- A ring that slides on a claw's barrel and anchors three links. Its height on the barrel sets how far the claw closes.
- Barrel: anodised aluminium tube, Ø51.35 outside and Ø48 inside, without thread or groove. Vents 11 mm wide pass through its wall where the ring slides.
- Link pivots: three, 120° apart, 40.5 mm from the axis, all at one height, which is the datum. Pins are Ø4. Each link ends in a fork with a 3.3 mm gap that needs 5 mm of free radius round the pin and hangs 17° to 24° off plumb, outward.
- A trim ring, bore 52 and Ø63.5, lies 12 mm above the datum and another 12 mm below. Each is held by three M2.5 × 12 screws through 8 mm of ring, in line with the links, 28.7 mm from the axis. Both rings have a 1.5 mm slit midway between two links, so that they can close and open with the part they are screwed to.
- The operator must release and lock it with one hex key.
- Load along the barrel: 40 N steady, about 250 N estimated when the claw snaps shut.
- Quantity: 3,000 a year.

Sliding anywhere and locking with one key points to a slit clamp. It is milled from 6061 plate and anodised black.

The bore is 51.5 mm, 0.15 mm over the barrel, and the ring Ø60 × 24. Two ears stand midway between two lugs, clear of the links, with a 1.5 mm slit and an M3 screw tapped into one ear. At 1 N m the screw pulls about 1,700 N. Counting only two opposite contacts at a friction of 0.15, that holds 2 × 0.15 × 1,700 = 510 N, twice the estimated shock.

Each lug is 3 mm thick, for 0.3 mm of side play in the fork, and 10 mm deep, which leaves 2.95 mm round the 4.1 mm hole. The rib behind it stops at 34.5 mm from the axis, 1 mm short of the fork's swing.

Bosses 15 mm wide give the M2.5 threads metal on both faces. Inside corners of the outline have R3.2, as the cutter leaves them.

The part in CadQuery (millimetres):

```python
"""Collar. It stands on z = 0, so the datum, the height of the link pivots, is at z = 12."""

import math
import cadquery as cq

PRONG_ANGLES = (90, 210, 330)
LUG_PIVOT_R = 40.5
PIVOT_D = 4.1
SMALL_M = 2.5
SMALL_CORE = 2.05
BLADE_T = 3
BREAK = 0.3
COLLAR_D, COLLAR_BORE, COLLAR_H = 60, 51.5, 24
BOSS_R, BOSS_W, BOSS_CORNER, RIB_R, LUG_H = 32.5, 15, 2.5, 34.5, 10
COLLAR_FILLET = 3.2  # inside corners as the cutter leaves them
EAR_ANGLE, EAR_R, EAR_W, EAR_CORNER, SLIT_W = 60, 36.5, 10.5, 1, 1.5
CLAMP_R = 33
CLAMP_M = 3
CLAMP_CLEAR = 3.4
CLAMP_SEAT_D = 6
RING_SCREW_R = 28.7
RING_TAP, RING_DRILL = 5.5, 7.5
LUG_ANGLES = [angle - PRONG_ANGLES[0] for angle in PRONG_ANGLES]  # the first lug points along x


def polar(r, angle, z=0):
    return r * math.cos(math.radians(angle)), r * math.sin(math.radians(angle)), z


def drill_point(d):
    """Height of a 118 degree point."""
    return d / 2 / math.tan(math.radians(59))


def blind_thread(m, core, tapped, drilled):
    """The room of a blind tapped hole that runs from z = 0 down."""
    points = [(0, 0), (m / 2, 0), (m / 2, -tapped), (core / 2, -tapped), (core / 2, -drilled), (0, -drilled - drill_point(core))]
    return cq.Workplane("XZ").polyline(points).close().revolve(360, (0, 0, 0), (0, 1, 0))


def spoke(length, width, angle, corner=0):
    """A bar as high as the collar, from the axis outward at this angle."""
    bar = cq.Workplane("XY").box(length, width, COLLAR_H, centered=(False, True, False))
    if corner:
        bar = bar.edges("|Z").fillet(corner)
    return bar.rotate((0, 0, 0), (0, 0, 1), angle)


def collar_outline():
    """Ring, three bosses with their fins, and the ears, as a wire at the top of the collar."""
    blank = cq.Workplane("XY").circle(COLLAR_D / 2).extrude(COLLAR_H)
    for angle in LUG_ANGLES:
        blank = blank.union(spoke(BOSS_R, BOSS_W, angle, BOSS_CORNER))
    blank = blank.union(spoke(EAR_R, EAR_W, EAR_ANGLE, EAR_CORNER))
    for angle in LUG_ANGLES:
        blank = blank.union(spoke(LUG_PIVOT_R + LUG_H / 2, BLADE_T, angle))
    outline = blank.faces(">Z").val().outerWire()
    # out and back in rounds every inside corner for the cutter
    return outline.offset2D(COLLAR_FILLET)[0].offset2D(-COLLAR_FILLET)[0]


collar = cq.Workplane("XY").add(collar_outline()).toPending().extrude(-COLLAR_H)

# each fin is cut back to a lug
side = cq.Workplane("XZ", origin=(0, 0, COLLAR_H / 2))
lug = side.center(LUG_PIVOT_R / 2, 0).slot2D(LUG_PIVOT_R + LUG_H, LUG_H).extrude(BOSS_W / 2, both=True)
pivot = (
    cq.Workplane("XZ", origin=(LUG_PIVOT_R, 0, COLLAR_H / 2))
    .circle(PIVOT_D / 2)
    .extrude(BOSS_W / 2, both=True)
)
waste = (
    cq.Workplane("XZ", origin=(RIB_R + LUG_H, 0, COLLAR_H / 2))
    .rect(2 * LUG_H, 2 * COLLAR_H)
    .extrude(BOSS_W / 2, both=True)
    .cut(lug)
)
for angle in LUG_ANGLES:
    collar = collar.cut(waste.rotate((0, 0, 0), (0, 0, 1), angle))
    collar = collar.cut(pivot.rotate((0, 0, 0), (0, 0, 1), angle))

collar = collar.cut(cq.Workplane("XY").circle(COLLAR_BORE / 2).extrude(COLLAR_H))
collar = (
    collar.edges("%CIRCLE")
    .filter(lambda e: abs(e.radius() - COLLAR_BORE / 2) < 0.001 and e.Length() > COLLAR_BORE)
    .chamfer(BREAK)
)

thread = blind_thread(SMALL_M, SMALL_CORE, RING_TAP, RING_DRILL)
for angle in LUG_ANGLES:
    for z, flip in ((COLLAR_H, 0), (0, 180)):
        collar = collar.cut(thread.rotate((0, 0, 0), (1, 0, 0), flip).translate(polar(RING_SCREW_R, angle, z)))

clamp = cq.Workplane(
    cq.Plane(
        origin=polar(CLAMP_R, EAR_ANGLE, COLLAR_H / 2),
        xDir=polar(1, EAR_ANGLE),
        normal=polar(1, EAR_ANGLE + 90),
    )
)
collar = (
    collar.cut(clamp.box(2 * COLLAR_H, 2 * COLLAR_H, SLIT_W, combine=False))
    .cut(clamp.circle(CLAMP_CLEAR / 2).extrude(EAR_W, combine=False))
    .cut(clamp.circle(CLAMP_M / 2).extrude(-EAR_W, combine=False))
    .cut(clamp.workplane(offset=EAR_W / 2 - BREAK).circle(CLAMP_SEAT_D / 2).extrude(EAR_W, combine=False))
)

result = collar
```
